Two of these, 600 a year, join the push handle of a hospital robot to its frame. Each stands between an upright square tube of 20 mm with corners of 3 mm radius, whose outer face is the datum, and the inner face of a flat handle bar, 45 mm high, 27 mm further out; two M6 threaded inserts, 24 mm apart in height, sit in the tube with heads 13 mm wide and 1.5 mm proud, and the part passes through a cover opening 32 wide and 46 high. A porter leaning on the grip with 130 N, 267 mm behind the tube, loads each foot with 65 N and a twist of 17 N m about the inserts' direction, and the outside is wiped with peroxide.

The twist is the hard part: two inserts only 24 mm apart in the tube's wall shouldn't take 17 N m alone. So the foot is a fork that straddles the tube. I mill it from 6061-T6 flat bar and anodise it.

It is 30 by 45 mm, which passes the opening, and 42 mm long. The solid part, 25.5 mm, fills the space between the inserts' heads and the handle. The slot is 20.3 mm wide and 16.5 deep, leaving legs of 4.85 mm.

If the legs bear near their upper and lower ends, about 30 mm apart, each sees 17 / 0.03 = 570 N. The inserts' heads and the tube's round corner keep the first 4.5 mm of each leg free, so it bears from there to its tip, on average 10.5 mm from the root. Over half the height, that bends the leg with roughly 68 MPa, far below the alloy's yield of about 275. Two 6.2 mm holes let long M6 screws pass from the handle into the inserts. The fork relieves only the inserts: between handle and foot these screws still carry the whole twist, 17 / 0.024 = 710 N each. That is about 35 MPa of shear in an M6, which it bears easily.

The model, in build123d:

```python
"""Handle foot. z = 0 is its face on the handle bar, z points outward and y up; the tube's outer face lies at z = -27."""

from build123d import *

HANDLE_BAR = (10, 45)
HANDLE_X = 252
TUBE = 20
TUBE_R = 3
HANDLE_UPRIGHT = (215, 15)
FORK, FORK_HOLE = (30, TUBE + 0.3, 16.5), 6.2  # the handle's foot straddles its upright: width, gap, depth
HANDLE_SCREWS, RIVET_NUT = 24, (9, 13, 1.5, 14)  # hole, head, head's height, body's length
HIGH = (Align.CENTER, Align.CENTER, Align.MAX)
SIDES = (1, -1)
CUT = Mode.SUBTRACT


def grid(dx, dy, centre=(0, 0)):
    return sorted({(centre[0] + i * dx / 2, centre[1] + j * dy / 2) for i in SIDES for j in SIDES})


def pierce(*tables):
    """Round holes in the sketch being built, from tables of diameter: centres."""
    for table in tables:
        for d, centres in table.items():
            with Locations(*centres):
                Circle(d / 2, mode=CUT)


HANDLE_FOOT_L = HANDLE_X - HANDLE_UPRIGHT[0] - TUBE / 2 - RIVET_NUT[2]

with BuildPart() as foot:
    with BuildSketch():
        RectangleRounded(FORK[0], HANDLE_BAR[1], TUBE_R)
        pierce({FORK_HOLE: grid(0, HANDLE_SCREWS)})
    extrude(amount=-HANDLE_FOOT_L - FORK[2])
    with Locations((0, 0, -HANDLE_FOOT_L)):
        Box(FORK[1], HANDLE_BAR[1], FORK[2], align=HIGH, mode=CUT)

result = foot.part
```
